Inside a sweeper's litter bin, air leaves through a filter and then a 150 mm port in the bin's 3 mm aluminium front wall. This part joins the two. Datum: the filter's axis where it meets the wall.

The port's centre is 120 mm below the datum and 20 mm to one side. The flow is 0.35 m³/s at 2.1 kPa suction. The filter's seat floats on four M6 rubber mounts, on a circle of 182 mm radius at 45°, and needs a flat face parallel to the wall. A foam ring, 196 mm inside and 236 outside, seals it there. Filter, seat and shaker weigh 9 kg, centred 280 mm from the face. A level sensor with an M22 stem looks back into the bin from the same face, 165 mm sideways and 165 below.

Separate plates close top and bottom. Wet litter and hosing out. 100 a year.

The filter sits higher than the port, so the air must turn down behind it: I need a shallow box with one flat face. One sheet of 3 mm 5052 aluminium, bent twice, gives that face and two side walls, and welds to the bin. It is 440 mm wide and 410 high, which takes in the port's lower edge at 195 mm.

The depth of 70 mm leaves about 67 x 434 mm for the air on its way down, 12 m/s. The 190 mm hole to the filter gives the same speed, and lies inside the foam ring.

The filter's weight pulls with 9 x 9.81 x 0.28 = 25 N m. Over mounts 257 mm apart that is 48 N each, little for 3 mm sheet. The four mount holes are 9 mm, for M6 rivet nuts, so that the mounts screw in from the front with no loose nuts to hold behind the face. A 22.5 mm hole takes the sensor, whose nut is put on by hand through the 190 mm hole.

The model, in FreeCAD:

```python
"""Filter box."""

import math
import FreeCAD as App
import Part
from FreeCAD import Vector

BUTTON_D = 22.5
BIN_T = 3
FILTER_W = 440
FILTER_H = 410
FILTER_DEPTH = 70
FILTER_HOLE = 190
LEVEL_AT = (-165, -165)
MOUNT_R = 182
RIVET_NUT_D = 9


def sin(angle):
    return math.sin(math.radians(angle))


def cos(angle):
    return math.cos(math.radians(angle))


def ring(radius, count, start=0):
    return [(radius * cos(start + 360 * k / count), radius * sin(start + 360 * k / count)) for k in range(count)]


def rounded(inset, radius):
    """A block moved in by inset at its sides and top, with its two long top edges rounded."""
    top = FILTER_DEPTH - inset
    block = Part.makeBox(2 * (w - inset), 2 * h, top, Vector(inset - w, -h, 0))
    edges = [e for e in block.Edges if abs(e.CenterOfMass.y) < 1e-6 and abs(e.CenterOfMass.z - top) < 1e-6]
    return block.makeFillet(radius, edges)


def holes(d, places=((0, 0),)):
    return [Part.makeCylinder(d / 2, 2 * FILTER_DEPTH, Vector(x, y, 0)) for x, y in places]


FILTER_MOUNTS = ring(MOUNT_R, 4, 45)

w, h = FILTER_W / 2, FILTER_H / 2
bend = BIN_T + BIN_T // 3
part = rounded(0, bend + BIN_T).cut(rounded(BIN_T, bend))
part = part.cut(holes(FILTER_HOLE) + holes(BUTTON_D, [LEVEL_AT]) + holes(RIVET_NUT_D, FILTER_MOUNTS))

result = part.removeSplitter()
Part.show(result)
```
